- One of two upright ribs that carry the lifting head of a pipetting machine; this is the left one.
- Datum: plinth top, under the head's axis; y to the rear. The rib's mid-plane is at x -118.2.
- Foot: M6 screws from below at y 98 and 140, reaching 12 mm up; a 5 mm dowel at y 119 stands 8 mm proud.
- Front: a column plate with its back at y 84 is held by M5 screws at heights 29, 49, 271, 351 and 431, reaching 12 mm in.
- Inner side, at x -112.2: a bridge is held by M5 screws at height 217, y 93, 117 and 141; a tie by M5 screws at height 453, y 91 and 111. The tie's top is at 459.
- Outer side: a sheet cover, inside face at x -124.5 and y 158.5, with M3 screws at y 90, heights 10 and 254. Its bent sides must be able to spring.
- Load: 500 N upward, acting at y 0.
- 200 a year, indoors.

The load acts well in front of the rib, so depth counts for more than thickness. I use a plain bar of 6061-T6, 12 x 66 x 459 mm, milled and anodised.

About the rib's middle at y 117 the moment is 500 x 117 = 58.5 N·m. The weakest section is the row of three bridge screws, where the stress is about 10 MPa. The rest of the section is there for stiffness.

Twelve millimetres leaves 3.5 mm of wall each side of the M5 threads in the front edge. It also takes the countersunk heads on the outer side, so nothing stands proud under the cover, which is only 0.3 mm away. The rib stops at y 150, 8.5 mm short of the cover's back, and leaves its bends free.

The dowel hole is blind and reamed to 5.02 mm, so the pin slides into the rib when it is pressed up through the plinth from below, with the rib already standing there.

The model, in CadQuery:

```python
"""Left rib, about the middle of its foot, which stands at x -118.2, y 117 from the brief's datum.

Heights in the constants count from the bench, 19 under the plinth's top; y counts from the head's axis.
"""

import cadquery as cq


def pair(half, about=0):
    return [about - half, about + half]


def row(pitch, count, about=0):
    return [about + pitch * (k - (count - 1) / 2) for k in range(count)]


FOOT_H = 4
PLINTH_T = 15
FLOOR = FOOT_H + PLINTH_T
FACE_Y = 76
COLUMN_T = 8
COLUMN_BACK = FACE_Y + COLUMN_T
PLATE = 12
RIB_D = 66
RIB_Y = COLUMN_BACK + RIB_D / 2  # the ribs end short of the rear cover's bends, so that its flanges can spring
DOWEL_D = 5  # the dowel places the rib on the plinth
DOWEL_TIGHT, DOWEL_FREE = pair(0.02, DOWEL_D)
LIFT_DOWN = 62
LIFT_UP = 40
LIFT_H = 122
LIFT_Z = 304
BRIDGE_Z = LIFT_Z - LIFT_DOWN - PLATE
TIE_D = 34
TIE_Y = COLUMN_BACK + TIE_D / 2
TIE_Z = LIFT_Z + LIFT_H + LIFT_UP
RIB_TOP = TIE_Z + PLATE
PITCH = {5: 0.8, 6: 1}
CLEARANCE = 5.5
SUNK_HEAD = 11.2
DRILL_POINT = 0.3

# Places of the screws on the rib's outer side, as (z, y)
BRIDGE_SCREWS = [(BRIDGE_Z + PLATE / 2 - FLOOR, y - RIB_Y) for y in row(24, 3, RIB_Y)]
TIE_SCREWS = [(TIE_Z + PLATE / 2 - FLOOR, y - RIB_Y) for y in pair(10, TIE_Y)]
REAR_COVER_SCREWS = [(z - FLOOR, 90 - RIB_Y) for z in (29, 273)]

RIB_SCREWS = [(0, y) for y in pair(21, 2)]
COLUMN_SCREWS = [(0, z - FLOOR) for z in (48, 68, 290, 370, 450)]

# Tapped holes, 1.5 pitches deeper than the screws reach
RIB_SCREW_DEPTH = FOOT_H + 7 + 20 + 1.5 * PITCH[6] - FLOOR
COLUMN_SCREW_DEPTH = FACE_Y + 20 + 1.5 * PITCH[5] - COLUMN_BACK

outer_side = cq.Workplane(cq.Plane(origin=(-PLATE / 2, 0, 0), xDir=(0, 0, 1), normal=(-1, 0, 0)))
front = cq.Workplane("XZ", origin=(0, -RIB_D / 2, 0))

rib = (
    cq.Workplane("XY")
    .box(PLATE, RIB_D, RIB_TOP - FLOOR, centered=(True, True, False))
    .copyWorkplane(outer_side)
    .pushPoints(BRIDGE_SCREWS + TIE_SCREWS)
    .cskHole(CLEARANCE, SUNK_HEAD, 90)
    .copyWorkplane(outer_side)
    .pushPoints(REAR_COVER_SCREWS)
    .hole(3)
    .copyWorkplane(front)
    .pushPoints(COLUMN_SCREWS)
    .hole(5, COLUMN_SCREW_DEPTH)
    .copyWorkplane(cq.Workplane("XY"))
    .pushPoints(RIB_SCREWS)
    .circle(6 / 2)
    .cutBlind(RIB_SCREW_DEPTH)
)

# The blind dowel hole goes 1 past the pin, and ends in the drill's point
DOWEL_DEPTH = 8 + 1
dowel_hole = (
    cq.Workplane("YZ", origin=(0, 2, 0))
    .polyline([
        (0, 0),
        (DOWEL_FREE / 2, 0),
        (DOWEL_FREE / 2, DOWEL_DEPTH),
        (0, DOWEL_DEPTH + DRILL_POINT * DOWEL_FREE),
    ])
    .close()
    .revolve(360, (0, 0), (0, 1))
)

result = rib.cut(dowel_hole)
```
